This cover closes a solar beetle's rear body and carries its shaking drive. In mm, from table (z) and waist (y, tail positive):

- Belly: rim at z 14, 34.4 wide, back to y 41. Four posts, 2 thick and 4 tall, on 3.6 shoulders at x ±11.2, y 12.8 and 20.4, z 10.4.
- Eight soft foot pads: x ±6.1, every 6.8 from y 4.8, tops at z 10.7. Press them down 0.3.
- Panel: 17 x 29 x 0.8, front +x corner cut 3.2, centred at y 19.1, underside z 16.8. Its pads (y 28.6) are soldered from below.
- Motor: 6 x 12 can, axis z 12.2, front face y 10. A 2.5-radius weight spins just ahead.
- Window: egg-shaped, 25.2 x 35.6, from y 1.8, foot at z 18.6, with 1.4 pins at (0, 3), (0, 36.1), (-10.8, 17), (11.3, 23.5).

It passes on a 133 N push on the window's crown, at y 19.3. Yearly need: 200,000.

Everything the cover holds faces either up or down, so one ABS moulding from a two-part tool can do it all. The cavity forms the window's seat and the panel's well, and the core forms what hangs below. The dome's wall is 1.1 mm.

Four 4 mm tubes stand under the window's foot and land on the posts' shoulders. The push lands 6.5 mm behind the front pair, and the pairs are 7.6 mm apart, so the rear pair takes 133 x 6.5/7.6 = 114 N. That is 57 N on about 4 mm² of each rear shoulder, or 14 MPa, and ABS yields at about 40. Their bores are 2.2 mm, which leaves room for cement.

A 1 mm rib runs over each row of pads and ends at z 10.4, level with the tubes, which gives the 0.3 mm of squeeze.

Between the ribs, two saddles with 6.2 mm seats and an end stop locate the motor. They are stiff, so the shaking reaches the body. The well is 0.2 mm larger than the panel all round and repeats its cut corner. Its floor is open under the solder pads, for the iron, and over the weight.

CAD program (build123d, mm):

```python
"""Abdomen cover."""

import math
from functools import cache
from build123d import *

WALL = 1.1
DRAFT = 1  # degrees, on the ledges, the end stop, the gate's pocket and the outside of the well; other ribs and the tubes have POST_DRAFT
GLUE_PLAY = 0.2  # on the diameter of every cemented post, pin and seat: twice the mouldings' tolerance
LEAD_IN = 0.3
BELLY_TOP = 14
PEG_LEAN = 12  # degrees rearward, of the pegs that the toy stands on; their tops are the foot pads
PEG_FRONT = (5, -8.2)
PEG_ROW_X, PEG_ROW_Y, PEG_PITCH = 6.1, 5.4, 6.8
PEG_CENTRED_Z = 5.1  # height at which a leaning peg's axis passes through its place in PEGS
WEB_Z = 8.4
WEB_T = 1.6
COLLAR_H = 0.6
PIP_H = 0.7
PINCH = 0.3
PEGS = [(s * x, y) for x, y in [PEG_FRONT, *((PEG_ROW_X, PEG_ROW_Y + k * PEG_PITCH) for k in range(4))] for s in (1, -1)]
ROOT_Z = WEB_Z - COLLAR_H
ROOTS = [(x, y - (ROOT_Z - PEG_CENTRED_Z) * math.tan(math.radians(PEG_LEAN))) for x, y in PEGS]
POST_D = 2
POST_DRAFT = 0.6
TUBE_D = 4
SEAT_Z = WEB_Z + WEB_T + PIP_H - PINCH
RIB_T, RIB_PAST = 1, 1.3  # a rib stands on every peg's pip and runs on past it
ABDOMEN_POSTS = [(s * 11.2, y) for y in (12.8, 20.4) for s in (1, -1)]
RIM_Z = 13.5
ABDOMEN_RIM = [(0, 42.7), (4.7, 41.9), (9.3, 39.3), (13.6, 34.9), (17, 29.2), (18.5, 22.2), (18.5, 15), (17.6, 7.7), (15.7, 3), (11.8, 0.8), (6.1, 0.15), (0, 0.1)]
ABDOMEN_TOP = [(0, 41.5), (4.5, 40.8), (8.8, 38.4), (12.6, 34.4), (15.5, 28.8), (17.1, 22.2), (17.1, 15), (15.8, 8.5), (13.6, 3.7), (10.3, -0.6), (5.4, -3.5), (0, -4.4)]
ABDOMEN_CROWN = (19.3, 25)
WINDOW_RIM = [(0, 37.4), (3.4, 37), (6.9, 35.5), (10.1, 32.5), (12.1, 27.8), (12.6, 22.2), (11.9, 15.9), (10.5, 9.7), (9.1, 5.9), (6.7, 3.3), (3.5, 2.1), (0, 1.8)]
DECK_Z = 18.6
WINDOW_GAP = 0.15
CORED_Y = (5, 29)
LEDGE_X, LEDGE_Y, LEDGE_T = 5, 38.4, 0.9  # two ribs in the tail stand on the belly's rim
SEAT_DRAFT = 7  # the seat's wall leans out, which leaves a groove round the window
GATE_W, GATE_ROOM, GATE_SINK = 2.6, 0.6, 0.2  # a pocket in the seat takes the vestige of the gate at the window's tail
WINDOW_PINS = [(0, 3), (0, 36.1), (-10.8, 17), (11.3, 23.5)]
WINDOW_PIN_D = 1.4
ABDOMEN_NOTCH = 30
SKIRT_T = (0.7, 1)  # the abdomen's skirt is chamfered inside, and passes the belly's rim with 0.3 or more
BOARD_W = 17
BOARD_L = 29
BOARD_R = 2
BOARD_Y, BOARD_Z = 19.1, 16.8
BOARD_KEY = 3.2  # one corner is cut off, so that it fits its well one way only
WELL_PLAY = 0.2
PAD_Y = 9.5
LEAD_HOLE = (10.4, 8)  # room for the soldering iron
FLOOR_HOLES, FLOOR_HOLE = (8.6, 15.9), (9, 4.6)  # the well's floor is open over the weight and between the saddles
MOTOR_D = 6
MOTOR_L = 12
MOTOR_Y, MOTOR_Z = 10, 12.2  # front face of the can
SADDLES, SADDLE_W = (2.4, 9.4), 8.4  # under the panel's well, so far behind the can's front face


def inset(half, by):
    """Half an outline (from the tail to the head, both ends on the centre line), moved inward."""
    ring = [(-half[1][0], half[1][1]), *half, (-half[-2][0], half[-2][1])]
    moved = []
    for before, here, after in zip(ring, ring[1:], ring[2:]):
        along = ((Vector(here) - Vector(before)).normalized() + (Vector(after) - Vector(here)).normalized()).normalized()
        moved.append((here[0] + by * along.Y, here[1] - by * along.X))
    return moved


def contour(half, z, spacing=None):
    """A closed, symmetric, level curve through half an outline. Contours of one loft share their spacing."""
    def ring(points):
        return [Vector(x, y, z) for x, y in [*points, *((-x, y) for x, y in points[-2:0:-1])]]
    guide, run = ring(spacing or half), [0]
    for a, b in zip(guide, guide[1:] + guide[:1]):
        run.append(run[-1] + (b - a).length)
    return Wire([Edge.make_spline(ring(half), periodic=True, parameters=run)])


def dome(rim, top, crown, wall=0):
    """A dome lofted through contours that close on its crown. With a wall it is that much lower, and open below."""
    crown_y, crown_z = crown
    base, levels = RIM_Z - 0.02 * wall, []
    for angle in (0, 8, 16, 24, 32, 40, 48, 56, 64, 72, 78, 84, 88):
        rise = math.sin(math.radians(angle))
        share, blend = math.cos(math.radians(angle)) * (1 - 0.04 * rise), rise ** 2
        points = [((x + (u - x) * blend) * share, crown_y + (y + (v - y) * blend - crown_y) * share) for (x, y), (u, v) in zip(rim, top)]
        levels.append(contour(points, base + (crown_z - wall - base) * rise, rim))
    return Solid.make_loft(levels)


def tube(at, bottom, top, cored):
    """A cover's tube with a lead-in, cemented on a post of the belly and cored out above it."""
    bore, slope = (POST_D + GLUE_PLAY) / 2, math.tan(math.radians(POST_DRAFT))
    with BuildPart() as boss:
        with BuildSketch(Plane.XZ):
            Polygon((bore + LEAD_IN, bottom), (TUBE_D / 2, bottom), (TUBE_D / 2 + (top - bottom) * slope, top), (0, top), (0, cored),
                    (bore - (cored - bottom) * slope, cored), (bore, bottom + LEAD_IN), align=None)
        revolve(axis=Axis.Z)
    return boss.part.moved(Pos(*at))


def rib(at, width, length, top):
    """A cover's drafted rib, which ends level with its tubes."""
    with BuildPart() as blade:
        with BuildSketch(Plane.XY.offset(SEAT_Z)):
            with Locations(at):
                Rectangle(width, length)
        extrude(amount=top - SEAT_Z, taper=-POST_DRAFT)
    return blade.part


def notch(y0, y1, width):
    """Where a cover's rim is cut back to lie on the belly."""
    return Solid.make_box(width, y1 - y0, BELLY_TOP - RIM_Z + 1, Plane((-width / 2, y0, RIM_Z - 1)))


@cache
def abdomen_form(wall=0):
    """The dome that the abdomen cover and the window share; with a wall, the room under it."""
    return dome(inset(ABDOMEN_RIM, wall), inset(ABDOMEN_TOP, wall), ABDOMEN_CROWN, wall)


def window_prism(grow, draft, base=DECK_Z):
    """The window's outline, grown by so much and carried up through the dome."""
    height = 9
    spread = height * math.tan(math.radians(draft))
    return Solid.make_loft([contour(inset(WINDOW_RIM, -grow), base, WINDOW_RIM), contour(inset(WINDOW_RIM, -grow - spread), base + height, WINDOW_RIM)])


def abdomen_notch():
    return notch(-1, 5, ABDOMEN_NOTCH)


def board_outline(grow=0):
    """The panel in plan, with its cut corner at the front, on the +x side."""
    with BuildSketch() as outline:
        RectangleRounded(BOARD_W + 2 * grow, BOARD_L + 2 * grow, BOARD_R + grow)
        with Locations((BOARD_W / 2, -BOARD_L / 2)):
            Rectangle(BOARD_KEY * math.sqrt(2) - 2 * grow, 3 * BOARD_KEY, rotation=-45, mode=Mode.SUBTRACT)
    return outline.sketch


def motor_cradle():
    """Under the panel's well: a rib over each row of pegs, and between them two saddles for the 6 mm motor can and its end stop."""
    top, seat = BOARD_Z - WALL / 2, (MOTOR_D + GLUE_PLAY) / 2
    first_y, last_y, end_y = ROOTS[2][1] - RIB_PAST, ROOTS[-1][1] + RIB_PAST, BOARD_Y + BOARD_L / 2 + WALL / 2
    with BuildPart() as cradle:
        add([rib((0, MOTOR_Y + behind), SADDLE_W, RIB_T, top) for behind in SADDLES])
        axis_z = MOTOR_Z + MOTOR_D / 2 - seat
        with BuildSketch(Plane.XZ.offset(-MOTOR_Y)):
            with Locations((0, axis_z)):
                Circle(seat)
            jaw = [(seat, axis_z), (seat + 0.02, SEAT_Z + 2 * LEAD_IN), (seat + LEAD_IN, SEAT_Z)]
            Polygon(*((-x, z) for x, z in jaw), *jaw[::-1], align=None)
        extrude(amount=-MOTOR_L, mode=Mode.SUBTRACT)
        add([rib((side * PEG_ROW_X, (first_y + end_y) / 2), RIB_T, end_y - first_y, top) for side in (1, -1)])
        # Behind the last pegs the ribs slope up to the end of the well, which they stiffen
        with BuildSketch(Plane.YZ):
            Polygon((last_y, SEAT_Z), (end_y + 0.5, SEAT_Z), (end_y + 0.5, top - WALL), align=None)
        extrude(amount=BOARD_W / 2, both=True, mode=Mode.SUBTRACT)
        with BuildSketch(Plane.XY.offset(MOTOR_Z + 2)):
            with Locations((0, MOTOR_Y + MOTOR_L + GLUE_PLAY + RIB_T / 2)):
                Rectangle(4, RIB_T)
        extrude(amount=top - MOTOR_Z - 2, taper=-DRAFT)
    return cradle.part


@cache
def make_abdomen_cover():
    with BuildPart() as room:
        add(abdomen_form(WALL))
        add(Solid.make_loft([contour(inset(ABDOMEN_RIM, by), z, ABDOMEN_RIM) for by, z in zip(SKIRT_T, (RIM_Z - 0.1, BELLY_TOP + 0.2))]))
        # The shoulders beside the window are cored out; at head and tail the deck runs into the wall
        add(window_prism(WINDOW_GAP + WALL, SEAT_DRAFT, DECK_Z - WALL), mode=Mode.SUBTRACT)
        for y, end in zip(CORED_Y, (Align.MAX, Align.MIN)):
            with Locations((0, y, DECK_Z - WALL)):
                Box(50, 20, 10, align=(Align.CENTER, end, Align.MIN), mode=Mode.SUBTRACT)
        with BuildSketch(Plane.XY.offset(BOARD_Z - WALL)):
            with Locations((0, BOARD_Y)):
                RectangleRounded(BOARD_W + 2 * (WELL_PLAY + WALL), BOARD_L + 2 * (WELL_PLAY + WALL), BOARD_R + WELL_PLAY + WALL)
        extrude(amount=DECK_Z - BOARD_Z + 0.6, taper=-DRAFT, mode=Mode.SUBTRACT)
        # Ledges that set the cover's height at the tail, as its notch does at the waist
        with BuildSketch(Plane.XY.offset(BELLY_TOP)):
            with Locations((LEDGE_X, LEDGE_Y), (-LEDGE_X, LEDGE_Y)):
                Rectangle(LEDGE_T, 5, align=(Align.CENTER, Align.MIN))
        extrude(amount=DECK_Z - BELLY_TOP, taper=-DRAFT, mode=Mode.SUBTRACT)
        # Tubes under the window's foot, which take a push on the back straight to the posts
        tubes = [tube(at, SEAT_Z, ABDOMEN_CROWN[1], DECK_Z - WALL - 0.1) for at in ABDOMEN_POSTS]
        add(tubes, mode=Mode.SUBTRACT)
    with BuildPart() as cover:
        add(abdomen_form())
        add(room.part, mode=Mode.SUBTRACT)
        add(abdomen_notch(), mode=Mode.SUBTRACT)
        add([motor_cradle(), *(piece.split(Plane.XY.offset(RIM_Z), Keep.BOTTOM) for piece in tubes)])
        # Seat of the window, with a pocket for its gate and holes for its pins
        add(window_prism(WINDOW_GAP, SEAT_DRAFT), mode=Mode.SUBTRACT)
        with BuildSketch(Plane.XY.offset(DECK_Z - GATE_SINK)):
            with Locations((0, WINDOW_RIM[0][1] + GATE_ROOM)):
                RectangleRounded(GATE_W, GATE_ROOM + 0.2, 0.3, align=(Align.CENTER, Align.MAX))
        extrude(amount=4, taper=-DRAFT, mode=Mode.SUBTRACT)
        with Locations(*((x, y, DECK_Z) for x, y in WINDOW_PINS)):
            Cylinder((WINDOW_PIN_D + GLUE_PLAY) / 2, 2 * (DECK_Z - BOARD_Z + WALL + 0.1), mode=Mode.SUBTRACT)
        # Keyed well for the panel, with a lead-in and the openings in its floor
        for grow, z in ((0, BOARD_Z), (0.03, DECK_Z - 2 * LEAD_IN), (LEAD_IN, DECK_Z), (LEAD_IN + 0.01, DECK_Z + 0.3)):
            with BuildSketch(Plane((0, BOARD_Y, z))):
                add(board_outline(WELL_PLAY + grow))
        loft(ruled=True, mode=Mode.SUBTRACT)
        with BuildSketch(Plane.XY.offset(BOARD_Z)):
            with Locations((0, BOARD_Y + PAD_Y)):
                RectangleRounded(*LEAD_HOLE, 1.5)
            with Locations(*((0, y) for y in FLOOR_HOLES)):
                RectangleRounded(*FLOOR_HOLE, 1.5)
        extrude(amount=-2, mode=Mode.SUBTRACT)
    return cover.part


result = make_abdomen_cover()
```
